Needed: the moving output of a micro linear servo, 200,000 a year. A lead screw pushes it, and a wire rod takes the thrust. Datum: the screw's axis; heights from it, in mm.

- Screw: steel, M1.4 × 0.3, greased, with 0.1 of play in its bearings.
- Guide: channel 2.4 wide between rails whose tops lie at 0; a steel ceiling at 1.6 with a slot 1.3 wide. The screw must not have to guide.
- End posts 12.7 apart beside the channel; travel 7, with some overrun before the stops.
- Rods: 0.6 wire, level, at a choice of heights between 4 and 6.5. They pass over a gear of 3.52 radius.
- Thrust 0.8 N in use, up to 3 N at stall.
- It carries a bronze contact underneath: plate 0.06 thick, 1.1 × 2.0, its edge toward the gear 2.1 from the slider's middle, with a 0.49 × 1.14 window centred 0.55 from that edge. Contact tracks lie at -2.475.
- Top no higher than 8.5.

A rod pulling 6 mm above the screw tilts the slider, so the guide must take that moment. Four pads reach out over the rails to 3.3 mm and fill the space under the ceiling with 0.08 mm of play. They sit at the ends of a 4.8 mm body, which against the posts leaves 7.9 mm of travel.

Acetal slides on the rails and the greased screw. The mould parts through the horn, and the thread is tapped afterwards, 0.05 over size on the pitch diameter. With the 0.02 that a normal fit has at least, that gives it 0.07 mm of play, and the screw's bearings add 0.1: 0.17 against the guide's 0.08, so the thread only pushes. A countersunk mouth at the rear leads the screw in.

The horn is 0.9 mm thick, 0.2 clear of the slot each side, and 2.62 mm long where it leaves the body. With 3 N in the top hole the root sees 3 × 4.95 / (0.9 × 2.62² / 6) = 14 MPa, about 15 with its edges rounded. Three 0.7 mm holes start at 4.1, where the lowest edge is 0.23 above the gear.

Underneath, a flat peg of 0.45 × 1.1 mm is staked over the contact's plate, and a low fence squares its edge.

CAD program (CadQuery, mm):

```python
"""Slider."""

import cadquery as cq

AXIS_Z = 2.5
WALL = 0.8  # of the guide's rails
LEAD_IN = 0.1
GUIDE_W = 4.5
GUIDE_H = 4.3
COVER_T = 0.2
SKIRT_GAP = 0.05  # to the rails
CORNER_R = 0.1
CHANNEL_W = GUIDE_W - 2 * (COVER_T + SKIRT_GAP + WALL)
THREAD_D = 1.4
GUIDE_PLAY, SIDE_PLAY = 0.08, 0.08
MOUTH_D = THREAD_D + 2 * LEAD_IN  # leads the screw in, and clears the thread's run-out at the rear stop
SLIDER_L, SLIDER_W, SLIDER_TOP, SLIDER_UNDER = 4.8, CHANNEL_W - SIDE_PLAY, 1.35, 1.35
PAD_L, PAD_SPAN, PAD_H = 1.0, 3.3, GUIDE_H - COVER_T - AXIS_Z - GUIDE_PLAY
HORN_L, HORN_TIP_D, HORN_T, HORN_H, HORN_R = 2.7, 2.0, 0.9, 7.3, 0.15
ROD_D, ROD_PITCH, ROD_Z = 0.7, 1.1, 4.1
PEG_X, PEG_L, PEG_W, PEG_RIM, PEG_HEAD_H = -1.55, 0.45, 1.1, 0.2, 0.15  # a flat peg holds the contact's plate
FENCE_L, FENCE_H = 0.3, 0.2  # the edge of the contact's plate lies square against it
WIPER_T = 0.06


def across(x):
    """The plane square to the screw at x; its own x and y are the product's y and z."""
    return cq.Workplane("YZ", origin=(x, 0, 0))


bore_d = THREAD_D

rim_l, rim_w = PEG_L + 2 * PEG_RIM, PEG_W + 2 * PEG_RIM
crown = HORN_H - HORN_TIP_D / 2
horn = (
    cq.Workplane("XZ")
    .moveTo(-HORN_TIP_D / 2, crown)
    .lineTo(-HORN_L / 2, SLIDER_TOP / 2)
    .lineTo(HORN_L / 2, SLIDER_TOP / 2)
    .lineTo(HORN_TIP_D / 2, crown)
    .tangentArcPoint((-HORN_TIP_D / 2, crown), relative=False)
    .close()
    .extrude(HORN_T / 2, both=True)
    .faces("|Y")
    .edges("not <Z")
    .fillet(HORN_R)
)
body = cq.Workplane(origin=(0, 0, -SLIDER_UNDER)).box(
    SLIDER_L, SLIDER_W, SLIDER_UNDER + SLIDER_TOP, centered=(True, True, False)
)
fence = (
    cq.Workplane(origin=((FENCE_L - SLIDER_L) / 2, 0, -SLIDER_UNDER))
    .rect(FENCE_L, SLIDER_W)
    .extrude(-FENCE_H)
)
pads = (
    cq.Workplane("XZ", origin=(0, 0, (GUIDE_PLAY + PAD_H) / 2))
    .rarray(SLIDER_L - PAD_L, 1, 2, 1)
    .rect(PAD_L, PAD_H)
    .extrude(PAD_SPAN / 2, both=True)
    .edges("|Y")
    .fillet(CORNER_R)
)
rods = (
    cq.Workplane("XZ")
    .pushPoints([(0, ROD_Z + k * ROD_PITCH) for k in range(3)])
    .circle(ROD_D / 2)
    .extrude(HORN_T, both=True)
)
peg = cq.Workplane(origin=(PEG_X, 0, -SLIDER_UNDER)).rect(PEG_L, PEG_W).extrude(-WIPER_T)
peg_head = (
    cq.Workplane(origin=(PEG_X, 0, -SLIDER_UNDER - WIPER_T))
    .rect(rim_l, rim_w)
    .extrude(-PEG_HEAD_H)
)

slider = horn.union(body).union(fence).union(pads).cut(rods)
slider = slider.copyWorkplane(across(SLIDER_L / 2)).cskHole(bore_d, MOUTH_D, 90)
slider = slider.union(peg).union(peg_head)

result = slider
```
